At the waist of an indoor robot a formed skirt ends and a torso shell begins. This part ties the rear skirt's top edge to the frame and guides the rear torso, which is fitted afterwards. The datum is the body's axis at the height of the seam. Two 25 mm square steel masts stand 80 mm to each side, with their rear faces 12.5 mm behind the axis. An M5 screw from behind goes through each mast 9 mm above the seam. It is tightened to 3 N m through a steel sleeve 9 mm in diameter and 7.5 mm long, under a 12 mm head. The shells are 3 mm thick below the seam and 2.7 mm above. Their outside is a squarish oval, 134 mm in half width and 104 mm deep at the seam, narrowing upward. Allow a 100 N push on the skirt. 150 a year.

The screws sit above the seam, where only the torso covers them, so they can be driven before it goes on and are hidden afterwards. That sets the shape: a band behind both shells, and two legs to the masts.

The band is 3.5 mm thick and 40 mm high. Its lower half is bonded into the skirt; its upper half stands free and guides the torso with about 0.4 mm of play.

Each leg is a tube, 18 mm outside and 13 mm inside, about 73 mm long. The screw, washer and key pass down the bore. A 100 N push gives each leg 3.7 N m, or 9 MPa.

At 3 N m an M5 screw pulls with about 3 kN. Under a plain washer that would press PA12 with some 55 MPa, and it would creep. The leg's floor is therefore 7.5 mm thick with a 9 mm hole, so the steel sleeve carries the clamping. Laser sintering makes band and legs in one piece.

The model, in CadQuery:

```python
"""Rear waist rib. The origin is on the body's axis at the floor, 690 mm below the brief's datum; y points to the rear."""

import math
import cadquery as cq

BODY_ROWS = ((27, 208, 201, 0, 2.6), (38, 223, 216, 0, 2.6), (51, 231, 224, 0, 2.6), (74, 235, 227, 0, 2.6), (115, 235, 227, 0, 2.6),
             (185, 231, 222, 0, 2.6), (280, 222, 211, 0, 2.6), (400, 205, 191, 0, 2.6), (515, 185, 165, 0, 2.6), (580, 169, 146, 0, 2.6),
             (640, 151, 124, 0, 2.6), (690, 134, 104, 0, 2.6), (735, 123, 92, 0, 2.6), (790, 120, 88, 0, 2.7), (900, 123, 89, 0, 3),
             (990, 127, 90, 0, 3), (1040, 126, 88, 0, 3), (1072, 118, 83, 0, 2.8), (1096, 97, 73, 0, 2.5), (1112, 72, 62, 0, 2.2),
             (1126, 56, 53, 0, 2), (1142, 50, 49, 0, 2))
WAIST = 690
SKIRT_WALL = 3
DRAFT = 3  # of the formed halves, which meet in a seam at each side
SEAM, GLUE = 0.3, 0.1  # half the gap of a seam; bond line
RIB_Z = 699  # screws that draw the front and rear halves onto the masts
LEG_D = 18
LEG_BORE = 13
LEG_FLOOR = 7.5
LIMITER_D = 9
TUBE = 25
MAST_X = 80


def pegs(d, length, y):
    """Round bars at both masts that run to the rear from y."""
    return (
        cq.Workplane("XZ", origin=(0, y, 0))
        .pushPoints([(-MAST_X, RIB_Z), (MAST_X, RIB_Z)])
        .circle(d / 2)
        .extrude(-length)
    )


def blended(rows):
    """A smooth run through rows, by the distance along them, that never overshoots them; and its length."""
    run = [0]
    for a, b in zip(rows, rows[1:]):
        run.append(run[-1] + math.dist(a[:3], b[:3]))
    rates = [[(v - u) / (t - s) for u, v in zip(a, b)] for a, b, s, t in zip(rows, rows[1:], run, run[1:])]
    slopes = [rates[0], *([2 * p * q / (p + q) if p * q > 0 else 0 for p, q in zip(a, b)] for a, b in zip(rates, rates[1:])), rates[-1]]

    def row(distance):
        k = min(max(sum(r <= distance for r in run) - 1, 0), len(rows) - 2)
        h = run[k + 1] - run[k]
        t = (distance - run[k]) / h
        return [(1 + 2 * t) * (1 - t) ** 2 * a + t * (1 - t) ** 2 * h * p + t * t * (3 - 2 * t) * b + t * t * (t - 1) * h * q
                for a, b, p, q in zip(rows[k], rows[k + 1], slopes[k], slopes[k + 1])]
    return row, run[-1]


def spot(row, angle):
    """The point of a row's outline at that angle."""
    height, a, b, middle, n = row
    c, s = math.cos(angle), math.sin(angle)
    r = (abs(c) ** n + abs(s) ** n) ** (-1 / n)
    return cq.Vector(r * c * (a + b * r * s * math.tan(math.radians(DRAFT))), middle + b * r * s, height)


HALF_ROUND = [math.radians(172 + 7 * k) for k in range(29)]


def body(inset, z0, z1, step=10):
    """The room within the rear half of the body's skin, from a little under z0 to a little over z1. It reaches a little past the seam."""
    row, length = blended(BODY_ROWS)
    inside = [s for s in (length * k / 1200 for k in range(1201)) if z0 - 12 <= row(s)[0] <= z1 + 12]
    count = max(round((inside[-1] - inside[0]) / step), 5)
    wires = []
    for k in range(count + 1):
        s, points = inside[0] + (inside[-1] - inside[0]) * k / count, []
        for t in HALF_ROUND:
            along = spot(row(s + 1), t) - spot(row(s - 1), t)
            around = spot(row(s), t + 0.01) - spot(row(s), t - 0.01)
            points.append(spot(row(s), t) - around.cross(along).normalized() * inset)
        if k in (0, count):
            level = sum(q.z for q in points) / len(points)
            points = [cq.Vector(p.x, p.y, level) for p in points]
        wires.append(cq.Wire.assembleEdges([
            cq.Edge.makeSpline(points, parameters=list(range(len(points)))),
            cq.Edge.makeLine(points[-1], points[0]),
        ]))
    return cq.Workplane(obj=cq.Solid.makeLoft(wires)).rotate((0, 0, 0), (0, 0, 1), 180)


z0, z1 = WAIST - 20, WAIST + 20

result = (
    cq.Workplane("XY", origin=(0, SEAM, z0))
    .box(300, 130 - SEAM, z1 - z0, centered=(True, False, False))
    .cut(body(SKIRT_WALL + GLUE + 3.5, z0, z1))
    .union(pegs(LEG_D, 100, TUBE / 2))
    .intersect(body(SKIRT_WALL + GLUE, z0, z1))
    .cut(pegs(LIMITER_D, LEG_FLOOR, TUBE / 2))
    .cut(pegs(LEG_BORE, 100, TUBE / 2 + LEG_FLOOR))
)
```
